- Floor of a return spring's housing, bolted on the neck of an air actuator. It passes 3.15 N·m from cover to neck.
- Datum: neck face z = 0, shaft on z.
- Neck: bore 12.0 mm, 2.4 deep; M4×8 button screws (heads 7.6 × 2.2) on a 19 mm circle at 0°, 90°, 180° and 270°, with 7.9 mm of thread below; a 2.5 mm dowel, 1.8 proud, at radius 8.4 and 45°.
- Arbor: 8 mm journal down to z = −2.1. Its bush has a 9.55 mm seat, 2.2 deep, with the flange seated at z = 2.25. An O-ring 8 × 1 lies below it.
- Keeper plate, 46.8 mm across, underside at z = 3.5; it needs backing.
- Cover: flange radius 30, face at z = 7.8, on a 0.5 mm gasket to be squeezed to 0.4. Spigot radius 24.75, down to z = 3.6. M2.5 screws at radius 30, at 45° and every 90°. No socket reaches the nuts at 135° and 225°. At 180° the cover's boss, 7.4 mm wide, dips to z = 6.8 outside radius 27.8.
- Splashes; 5,000 a year.

This is a shallow dish with many small features, and at 5,000 a year zinc die casting gives nearly all of them. The hub face, pilot, bush seat and holes are machined.

Height is tight at the screws. The floor is 1.2 mm thick there, so a 2.2 mm head ends at z = 3.4, just under the keeper plate. The screws then reach 6.8 mm into the neck. They pass the torque by friction: 3,150 / 9.5 = 330 N over four M4 screws.

An 11.94 mm pilot centres the base in the neck, and a 2.6 mm hole takes the dowel. Four ribs rise to z = 3.4 and back the keeper plate with 0.1 mm to spare.

The flange face lies at z = 7.4. Raised pads at the screws stand 0.4 mm above it, so the gasket cannot be over-squeezed. Grooves core the flange and leave the gasket two narrow lands. Beside the two hidden nuts, small blocks 1.5 mm high stop them from turning.

The part in build123d (millimetres):

```python
"""Spring base. The neck face lies at z = 20 here, so heights are 20 more than in the brief."""

import math
from functools import cache
from build123d import *

DRAFT = 1.0  # outside faces of the castings
CORE_DRAFT = 2.0  # faces that shrink onto the die
BLEND = 0.5
LEAD_IN, END_PLAY = 0.3, 0.1
DRILL_POINT = 118
CLEARANCE = {2.5: 2.7, 3: 3.4, 4: 4.5}
NECK_TOP = 20.0
MOUNT_R = 9.5
MOUNT_D = 4
PILOT_D, PILOT_H, PILOT_PLAY = 12.0, 2.2, 0.06  # centres the spring base
NECK_DOWEL_R, NECK_DOWEL_HOLE = 8.4, 2.6  # clocks it
DOWEL_PROUD = 1.8
FLANGE_R, LUG_R, LUGS = 30.0, 3.0, 4
BASE_R, BASE_HUB_R, BASE_RIM_Z, BASE_CORNER = 26.1, 13.5, 22.0, 0.8
BASE_FLANGE_Z, BASE_TOP = 23.9, 27.4
GASKET_GAP = 0.4
SPACER_R = 2.3
COVER_TOP = 42.1
BASE_WALL = 1.4
BASE_HUB_T = 1.2
DRUM_RIB_W, RIB_DRAFT, BASE_RIBS = 1.5, 4, (10.8, 20.5)
GROOVE_R, GROOVE_W, GROOVE_ANGLE = 27.4, 2.0, 68
REGISTER_R = 24.9
REGISTER_DRAFT = 3
RIM_SCREW_D = 2.5
NUT_STOP_W, NUT_STOP_H, NUT_PLAY = 3.6, 1.5, 0.05
ANCHOR_FACE = 31.0
ANCHOR_BOSS_R = 3.7
ANCHOR_DIP = 1.0
ANCHOR_DIP_X = 27.8
KEEPER_Z = 23.5
DOG_PROUD = 0.4
GLAND_D = 9.55
GLAND_W = 1.2
SLEEVE_LENGTH = 2.2
BUSH_FLANGE_T = 0.8
ARBOR_HOLE = 8.4
BASE_BOSS_R = 5.6
NUT = {2.5: (5.0, 2.0), 4: (7.0, 3.2)}  # ISO 4032: across flats, high


def sin(degrees):
    return math.sin(math.radians(degrees))


def cos(degrees):
    return math.cos(math.radians(degrees))


def tan(degrees):
    return math.tan(math.radians(degrees))


def polar(radius, angle):
    return (radius * cos(angle), radius * sin(angle))


def facing_down(z):
    return Plane((0, 0, z), x_dir=(1, 0, 0), z_dir=(0, 0, -1))


MOUNT_HOLES = [polar(MOUNT_R, 90 * k) for k in range(4)]
NECK_DOWEL = polar(NECK_DOWEL_R, 45)
LUG_ANGLES = [360 / LUGS * (k + 0.5) for k in range(LUGS)]
RIM_SCREWS = [polar(FLANGE_R, angle) for angle in LUG_ANGLES]
COVER_Z = BASE_TOP + GASKET_GAP
BASE_FLOOR = NECK_TOP + BASE_HUB_T
DOG_Z = KEEPER_Z - DOG_PROUD
BASE_SEAT = DOG_Z - END_PLAY / 2 - BUSH_FLANGE_T
GLAND_DEPTH = SLEEVE_LENGTH + GLAND_W


def near(shapes, points):
    """Of these vertices or edges, the one nearest to each point."""
    return [shapes.sort_by_distance(Vector(*p))[0] for p in points]


def level(edges, z):
    """The edges that lie flat at this height."""
    return edges.filter_by(lambda e: all(abs(e.position_at(k).Z - z) < 1e-4 for k in (0, 0.3, 1)))


def corners(sketch):
    """The vertices at which a sketch's outline has a kink."""
    def kinked(v):
        ways = [e.tangent_at(k) for e in sketch.edges() for k in (0, 1) if (e.position_at(k) - Vector(v)).length < 1e-4]
        return abs(ways[0].dot(ways[1])) < 0.999
    return sketch.vertices().filter_by(kinked)


def seam(part, above):
    """The edges over that height along which the last feature met the part."""
    return part.edges(Select.NEW).filter_by(lambda e: e.center().Z > above + 0.01)


def drafted(outline, start, end, angle=DRAFT, edge=0.0):
    """The outline, lying at height start, extruded to height end and narrowing on the way; its far edge is rounded."""
    way = (0, 0, math.copysign(1, end - start))
    solids = []
    for face in outline.faces():
        with BuildPart() as prism:
            extrude(Pos(0, 0, start) * face, abs(end - start), dir=way)
            draft(prism.faces().filter_by(lambda f: abs(f.normal_at().Z) < 1e-6), Plane((0, 0, start), z_dir=way), angle)
            if edge:
                fillet(level(prism.edges(), end), edge)
        solids += prism.solids()
    return solids


def discs(points, radius):
    with BuildSketch() as sketch:
        with Locations([Location((x, y), math.degrees(math.atan2(-y, -x))) for x, y in points]):
            Circle(radius)
    return sketch.sketch


def turned(*profile, rounds=()):
    """A solid of revolution through points (r, z); rounds: (r, z, radius) of the corners that are rounded."""
    with BuildPart() as solid:
        with BuildSketch(Plane.XZ) as section:
            Polygon(*profile)
            for r, z, radius in rounds:
                fillet(near(section.vertices(), [(r, z)]), radius)
        revolve(axis=Axis.Z)
    return solid.part


def bore(d, depth, then=None, point=False):
    """A hole down from z = 0 with its lead-in. then: (d, depth) of a smaller hole under it. point: it ends in the drill's cone."""
    steps = [(d / 2, -depth)] + ([(then[0] / 2, -depth), (then[0] / 2, -then[1])] if then else [])
    r, z = steps[-1]
    return turned((0, 0), (d / 2 + LEAD_IN, 0), (d / 2, -LEAD_IN), *steps, (0, z - point * r / tan(DRILL_POINT / 2)))


def flange_outline():
    with BuildSketch() as flange:
        Circle(FLANGE_R)
        add(discs(RIM_SCREWS, LUG_R))
        fillet(corners(flange), 1)
    return flange.sketch


def flange_grooves():
    """They core the flange between its lugs, except at the cover's boss, and leave the gasket two lands"""
    with BuildSketch() as grooves:
        for k in (-1, 0, 1):
            SlotArc(CenterArc((0, 0), GROOVE_R, k * 360 / LUGS - GROOVE_ANGLE / 2, GROOVE_ANGLE, mode=Mode.PRIVATE), GROOVE_W)
    return grooves.sketch


def anchor_dip(top, start):
    """Room for the underside of the cover's boss, which dips into the flange; it begins so far from the axis."""
    with BuildPart() as dip:
        with BuildSketch(Plane.YZ.offset(-ANCHOR_FACE)):
            with BuildLine():
                arc = ThreePointArc((-ANCHOR_BOSS_R, top), (0, top - ANCHOR_DIP), (ANCHOR_BOSS_R, top))
                Line(arc @ 1, arc @ 0)
            make_face()
        extrude(amount=ANCHOR_FACE - start)
    return dip.part


@cache
def spring_base_casting():
    rim = BASE_R - (BASE_FLANGE_Z - BASE_RIM_Z) * tan(CORE_DRAFT)
    floor_rim = BASE_RIM_Z + BASE_WALL - 0.2
    wall = REGISTER_R - (BASE_TOP - floor_rim) * tan(REGISTER_DRAFT)
    pilot = (PILOT_D - PILOT_PLAY) / 2
    with BuildSketch() as ribs:
        with PolarLocations(sum(BASE_RIBS) / 2, LUGS, LUG_ANGLES[0]):
            SlotOverall(BASE_RIBS[1] - BASE_RIBS[0], DRUM_RIB_W + LEAD_IN)
    with BuildSketch() as nut_stops:  # hold the two rim nuts over the vane case, which no socket reaches
        with PolarLocations(FLANGE_R - NUT[RIM_SCREW_D][0] / 2 - NUT_PLAY, 2, LUG_ANGLES[1], 2 * 360 / LUGS):
            RectangleRounded(NUT_STOP_W, NUT_STOP_W, BLEND, align=(Align.MAX, Align.CENTER))
    with BuildPart() as hollow:  # with the bearing boss and the ribs that back the keeper plate
        add(turned((0, BASE_SEAT), (BASE_BOSS_R - 0.1, BASE_SEAT), (BASE_BOSS_R, BASE_FLOOR), (BASE_HUB_R, BASE_FLOOR), (wall, floor_rim),
                   (REGISTER_R, BASE_TOP), (0, BASE_TOP), rounds=[(wall, floor_rim, BLEND)]))
        add(drafted(ribs.sketch, BASE_FLOOR - BLEND, KEEPER_Z - END_PLAY, RIB_DRAFT, LEAD_IN), mode=Mode.SUBTRACT)
        fillet(seam(hollow, NECK_TOP), LEAD_IN)
    with BuildPart() as base:
        add(drafted(flange_outline(), BASE_TOP, BASE_FLANGE_Z, CORE_DRAFT, LEAD_IN))
        add(turned((0, NECK_TOP - PILOT_H), (pilot - LEAD_IN, NECK_TOP - PILOT_H), (pilot, NECK_TOP - PILOT_H + LEAD_IN), (pilot, NECK_TOP),
                   (BASE_HUB_R, NECK_TOP), (rim, BASE_RIM_Z), (BASE_R, BASE_FLANGE_Z), (BASE_R + BLEND, BASE_FLANGE_Z), (BASE_R + BLEND, BASE_FLANGE_Z + 1), (0, BASE_FLANGE_Z + 1),
                   rounds=[(rim, BASE_RIM_Z, BASE_CORNER), (BASE_R, BASE_FLANGE_Z, 0.4)]))
        add(drafted(nut_stops.sketch, BASE_FLANGE_Z, BASE_FLANGE_Z - NUT_STOP_H, CORE_DRAFT, LEAD_IN))
        add(hollow.part, mode=Mode.SUBTRACT)
        add(drafted(flange_grooves(), BASE_TOP, BASE_FLANGE_Z + BASE_WALL, CORE_DRAFT, LEAD_IN), mode=Mode.SUBTRACT)
        add(drafted(discs(RIM_SCREWS, SPACER_R), BASE_TOP, COVER_Z, 10))  # limit the gasket's squeeze
        add(anchor_dip(BASE_TOP, ANCHOR_DIP_X - LEAD_IN), mode=Mode.SUBTRACT)
    return base.part


with BuildPart() as base:
    add(spring_base_casting())
    with Locations((0, 0, BASE_SEAT)):  # bush seat and O-ring gland
        add(turned((0, 0), (GLAND_D / 2 + 0.2, 0), (GLAND_D / 2, -0.2), (GLAND_D / 2, -GLAND_DEPTH), (0, -GLAND_DEPTH)), mode=Mode.SUBTRACT)
        Hole(ARBOR_HOLE / 2)
    with Locations(MOUNT_HOLES):
        Hole(CLEARANCE[MOUNT_D] / 2, COVER_Z)
    with Locations(facing_down(NECK_TOP) * Pos(NECK_DOWEL[0], -NECK_DOWEL[1])):
        add(bore(NECK_DOWEL_HOLE, DOWEL_PROUD), mode=Mode.SUBTRACT)
    with Locations(RIM_SCREWS):
        Hole(CLEARANCE[RIM_SCREW_D] / 2, COVER_TOP)

result = base.part
```
